- Stops an encoder's body from turning, while the body rides on the motor's shaft and follows its small movements.
- Datum: the shaft's axis, x and y across it.
- Encoder: 80 g, 36 mm across; two M2.5 threads at x = ±14 mm, in bosses 5 mm across that stand 1 mm proud of its face. Its 10 mm hub passes through the middle.
- Motor: two posts with M2.5 threads at y = ±21 mm. Posts and encoder face each other in nearly one plane; their heights follow this part's thickness.
- Motor's power plug: seen from the encoder, with x to the right and y up, it passes through this part's plane at the lower right, from 18.8 mm off the axis outwards.
- Movements: a few hundredths of a millimetre sideways at each turn, up to 6,600 rpm, and about 0.1 mm along the shaft as the motor warms.
- Any twist is a position error. The encoder on its arm must not ring below 1 kHz.
- 8,000 a year.

Stiff in twist but soft every other way calls for leaves in two directions. A floating bar, 4 mm wide, runs diagonally across the middle. From its ends two leaves go to the encoder, and two more, square to them, go to the posts. Each pair bends for one sideways direction, and together they resist turning.

The arm is stamped from 0.5 mm 301 spring strip and stays flat, so no bend can spoil its accuracy. The leaves are 0.8 mm wide, with 0.45 mm radii at their roots against fatigue.

I estimate 900 N m/rad in twist. The encoder's inertia is about 0.5 x 0.08 x 0.018² = 1.3e-5 kg m², which puts its ringing near 1.3 kHz; both are to be tested. Along the shaft about 6 N/mm is expected, so 0.1 mm of growth loads the encoder with 0.6 N.

A 12 mm hole clears the hub by 1 mm all round. Seen from the encoder, the bar runs from lower left to upper right, and leaves the power plug its quarter. Turned over, the arm fits the same threads but blocks the plug.

CAD program (CadQuery, mm):

```python
"""Torque arm. It holds the encoder with about 900 N m/rad, and follows the shaft with under 160 N/mm sideways and 6 N/mm along it."""

import math
import cadquery as cq

M25_CLEAR = 2.9
ARM_CIRCLE = 42
ENCODER_D = 36
ENCODER_SCREWS = 28
ARM_T, ARM_OD, ARM_ID, ARM_EYE = 0.5, 20, 12, 6
ARM_BAR, ARM_LEAF, ARM_ROOT_R = 4, 0.8, 0.45


def at_angle(radius, degrees, z=0):
    return (radius * math.cos(math.radians(degrees)), radius * math.sin(math.radians(degrees)), z)


def circle_of(diameter, angles, z=0):
    return [at_angle(diameter / 2, a, z) for a in angles]


ARM_EYES = [*circle_of(ENCODER_SCREWS, (0, 180)), *circle_of(ARM_CIRCLE, (90, 270))]


def arm_blank():
    """A cross-type leaf coupling: a floating bar, with two leaves to the encoder and two, square to them, to the motor's posts."""
    x, y = ENCODER_SCREWS / 2, ARM_CIRCLE / 2
    bar = (
        cq.Workplane("XY")
        .transformed(rotate=(0, 0, math.degrees(math.atan2(y, x))))
        .rect(2 * ENCODER_D, ARM_BAR)
        .extrude(ARM_T)
    )
    limits = cq.Workplane("XY").rect(2 * x + ARM_LEAF, 2 * y + ARM_LEAF).extrude(ARM_T)
    encoder_leaves = cq.Workplane("XY").pushPoints([(x, y / 2), (-x, -y / 2)]).rect(ARM_LEAF, y).extrude(ARM_T)
    post_leaves = cq.Workplane("XY").pushPoints([(x / 2, y), (-x / 2, -y)]).rect(x, ARM_LEAF).extrude(ARM_T)
    eyes = cq.Workplane("XY").pushPoints(ARM_EYES).circle(ARM_EYE / 2).extrude(ARM_T)
    hub = cq.Workplane("XY").circle(ARM_OD / 2).extrude(ARM_T)
    return (
        bar.intersect(limits)
        .union(encoder_leaves)
        .union(post_leaves)
        .union(eyes)
        .union(hub)
        .edges("|Z")
        .filter(lambda e: abs(e.Center().y) > 0.01 and abs(abs(e.Center().x) - ARM_EYE / 2) > 0.01)
        .fillet(ARM_ROOT_R)
    )


holes = (
    cq.Workplane("XY")
    .circle(ARM_ID / 2)
    .extrude(ARM_T)
    .union(cq.Workplane("XY").pushPoints(ARM_EYES).circle(M25_CLEAR / 2).extrude(ARM_T))
)

arm = arm_blank().cut(holes)

result = arm
```
